- Side of a hinged lid half on a black desktop box. When the lid shuts, its lower rim lands on the wall below and stops it.
- Datum: the corner of the rim and the hinge end. The lid half is 71.6 long. The underside of its top panel is at height 19, the outer face at 22.
- The top panel has open notches 10.3 wide at 26 and 46 from the hinge end, and an M3 x 10 screw from above at 36.
- An end skirt meets the inner face at the hinge end. It holds a nut for an M3 screw from outside, at height 9.5 and 1.5 from the end.
- The other end stands free.
- Loads: a lid of about 57 g falling shut, and handling.
- Needed on the left and right of both lid halves: 12,000 a year.

At 12,000 a year, one piece for all four places saves sorting in every kit. The skirt is flat, with through cuts only, so turning it over makes the opposite hand. It is laser-cut from 3 mm black acrylic.

Two tabs 10 wide enter the top panel's notches and end flush with its outer face. Between them an M3 nut sits in a T-slot 11.5 deep, measured from that face. The slot ends 10.5 above the rim, so the rim that takes the lid's fall stays whole.

At the hinge end there is room for a screw but not for the same pair of tabs, which would span 30 on a skirt 19 high. A single open notch, 3.2 wide, takes the corner screw. The free end has no fixing of its own; the tabs and the top screw hold it in line.

CAD program (CadQuery, mm):

```python
"""Side skirt."""

import cadquery as cq

SHEET = 3
LENGTH = 144
LID_HEIGHT = 22
SPLIT = 0.8  # gap between the shut lid halves
HALF_LENGTH = (LENGTH - SPLIT) / 2
SKIRT = LID_HEIGHT - SHEET
TAB, TAB_PITCH = 10, 20
CHANNEL, CHANNEL_DEPTH = 3.2, 11.5
POCKET, POCKET_DEPTH, NUT_SEAT = 5.7, 2.6, 6

tabs = (
    cq.Workplane("XY", origin=(LENGTH / 4, LID_HEIGHT - SHEET / 2, 0))
    .rarray(TAB_PITCH, 1, 2, 1)
    .rect(TAB, SHEET)
    .extrude(SHEET)
)

t_slot = (
    cq.Workplane("XY", origin=(LENGTH / 4, LID_HEIGHT, 0))
    .center(0, -CHANNEL_DEPTH / 2)
    .rect(CHANNEL, CHANNEL_DEPTH)
    .extrude(SHEET)
    .union(
        cq.Workplane("XY", origin=(LENGTH / 4, LID_HEIGHT, 0))
        .center(0, -NUT_SEAT - POCKET_DEPTH / 2)
        .rect(POCKET, POCKET_DEPTH)
        .extrude(SHEET)
    )
)

screw_notch = (
    cq.Workplane("XY", origin=(0, SKIRT / 2, 0))
    .slot2D(SHEET + CHANNEL, CHANNEL)
    .extrude(SHEET)
)

skirt = (
    cq.Workplane("XY")
    .box(HALF_LENGTH, SKIRT, SHEET, centered=False)
    .union(tabs)
    .cut(t_slot)
    .cut(screw_notch)
)

result = skirt
```
